The electronics of an underwater vehicle sit in a round PVC housing, and crews open it from above with a 42 mm spanner. Below the housing's rim, which is 130 mm across, the mouth is 122 mm smooth bore down to 12 mm, with a lead-in that tapers from 124 mm over the first 2.5 mm, then an M120 x 2 thread from 13 to 28 mm. Leads inside rise to 9 mm below the rim, within a 106 mm circle. Design the lid that closes this mouth against water at 10 m. It must also hold in a vacuum test, come off and go on many times a season, and never rely on how hard it was tightened for its seal. Twenty-five a year.

A seal on the lid's side works however tight the thread is, so the O-ring lies in the smooth bore and the thread only holds the lid. Turned PVC matches the housing and does not corrode.

The plug part is 121.9 mm across, with a groove 6 mm below the rim. The gland is 2.4 mm deep and squeezes a 3 mm ring by a fifth. Below it, 10 mm of M120 x 2 thread follows a 4 mm relief.

The inside is bored to 110 mm, right up to the rim's level. This clears the leads and leaves about 3.5 mm of wall behind groove and relief.

A 130 mm flange lands on the rim, and water pressure pushes it there: 0.1 MPa over the 122 mm bore is about 1,170 N. The top is 8 mm thick, which gives 6 MPa over 110 mm. A solid 42 mm square, 15 mm high, is milled on top for the spanner.

The part in FreeCAD (millimetres):

```python
"""Lid. Heights count upward from a level 92 below the housing's rim."""

import FreeCAD as App
import Part
from FreeCAD import Vector

HULL_D = 130
HULL_TOP = 92
LID_T, NUB, NUB_H = 8, 42, 15
LID_SEAL = 122
LID_THREAD = 120
LID_SEAL_TO = 80
LID_END = 67
LID_BORE = 110
HULL_FIT = 0.1
RELIEF = 4
HULL_GROOVE_W = 4.15
HULL_GROOVE_DEEP = 2.35
LID_SEAL_Z = 86


def half_section(points):
    """The sketch of a turned piece, from (diameter, z) pairs."""
    corners = [Vector(d / 2, 0, z) for d, z in points]
    return Part.Face(Part.makePolygon(corners + corners[:1]))


def groove(d, root, z, width):
    """The four corners of a groove in a rising half section."""
    return [(d, z - width / 2), (root, z - width / 2), (root, z + width / 2), (d, z + width / 2)]


LID_TOP, LID_FIT = HULL_TOP + LID_T, LID_SEAL - HULL_FIT
LID_OUTSIDE = [(LID_THREAD - 3, LID_END), (LID_THREAD, LID_END + 1.5), (LID_THREAD, LID_SEAL_TO + 1 - RELIEF), (LID_THREAD - 3, LID_SEAL_TO + 1 - RELIEF), (LID_THREAD - 3, LID_SEAL_TO + 1), (LID_FIT, LID_SEAL_TO + 1),
               *groove(LID_FIT, LID_FIT - 2 * HULL_GROOVE_DEEP, LID_SEAL_Z, HULL_GROOVE_W), (LID_FIT, HULL_TOP), (HULL_D - 0.6, HULL_TOP), (HULL_D, HULL_TOP + 0.3), (HULL_D, LID_TOP - 1), (HULL_D - 2, LID_TOP)]
LID_INSIDE = [(0, HULL_TOP), (LID_BORE, HULL_TOP), (LID_BORE, LID_END + 0.5), (LID_BORE + 1, LID_END)]

lid = half_section([*LID_OUTSIDE, (0, LID_TOP), *LID_INSIDE]).revolve(Vector(0, 0, 0), Vector(0, 0, 1), 360)

# the square that a spanner takes
nub = Part.makeBox(NUB, NUB, NUB_H, Vector(-NUB / 2, -NUB / 2, LID_TOP))
nub = nub.makeFillet(1, [e for e in nub.Edges if e.BoundBox.ZLength > NUB_H / 2])

result = lid.fuse(nub).removeSplitter()
Part.show(result)
```
